Design the disc that connects a robot wheel's hub to its rubber treads; 20 a year.

Measured from the axle, the hub offers a flange 30 mm across, a spigot of 11.46 mm diameter and three M3 threads on a 19 mm circle, 120 degrees apart. Twenty separate treads sit round the rim, each 15 mm long. A tread grips the disc in a slit 5 mm deep and 1.7 mm wide, with lips 1.1 mm apart at its mouth. The slit's bottom belongs at 54.5 mm radius, and the treads run on the floor at 61.5 mm.

The wheel transmits 0.08 N m. A student may push sideways on the treads with 40 N. The treads must keep their spacing and not creep round the rim. Keep the disc under 50 g. It works indoors.

The slit suits 1.5 mm sheet: the lips pinch it and 0.1 mm remains on each side for adhesive. In aluminium 6061-T6 the disc weighs about 38 g.

Under a 40 N inward push, the bending moment at the flange's edge is 40 x (61.5 − 15) = 1,860 N mm. If only a strip as wide as the flange carries it, the stress is 1,860 / 11.25 mm³ = 165 MPa, below the alloy's yield of about 240. An outward push hangs on the three screw heads and is to be tested.

Laser cutting makes the whole outline in one pass, so location features at the rim are nearly free. I cut twenty flat-floored notches at 54.5 mm radius in a 113 mm disc. Each is 14.5 mm long, so a 15 mm tread is squeezed between its ends and cannot creep. The notch mouths open at 45 degrees to let the rubber in.

The 11.5 mm bore centres the disc on the spigot. The screw holes can therefore be a loose 3.6 mm. The bore has only 0.04 mm of play on the spigot, and a laser-cut hole can stray by about 0.1 mm. The model shows the finished bore: in the cutting file make it 11.2 mm, then ream it to 11.5 H8.

The model, in build123d:

```python
"""Wheel disc. Its notches space the treads and take their drive; their mouths open at 45 degrees."""

import math
from build123d import *

disc_d, disc_t = 113, 1.5
tread_n = 20
notch_r, notch_l, notch_wall = 54.5, 14.5, 1  # each tread sits on the floor of a notch, squeezed between its ends
tread_phase = 15
spigot_d = 11.5
hub_circle, hub_angles = 19, (60, 180, 300)
disc_hole_d = 3.6  # the spigot centres the disc, so its screws have room


def polar(r, angle):
    return r * math.cos(math.radians(angle)), r * math.sin(math.radians(angle))


def mirrored(*half):
    """An outline from its corners on the side of +x."""
    return [*half, *[(-x, y) for x, y in reversed(half)]]


depth = disc_d / 2 - notch_r
with BuildPart() as disc:
    with BuildSketch():
        Circle(disc_d / 2)
        with PolarLocations(notch_r, tread_n, tread_phase):
            Polygon(*mirrored((notch_l / 2, 0), (notch_l / 2, notch_wall), (notch_l / 2 + depth - notch_wall, depth)), rotation=-90, align=None, mode=Mode.SUBTRACT)
        Circle(spigot_d / 2, mode=Mode.SUBTRACT)
        with Locations([polar(hub_circle / 2, angle) for angle in hub_angles]):
            Circle(disc_hole_d / 2, mode=Mode.SUBTRACT)
    extrude(amount=disc_t)

result = disc.part
```
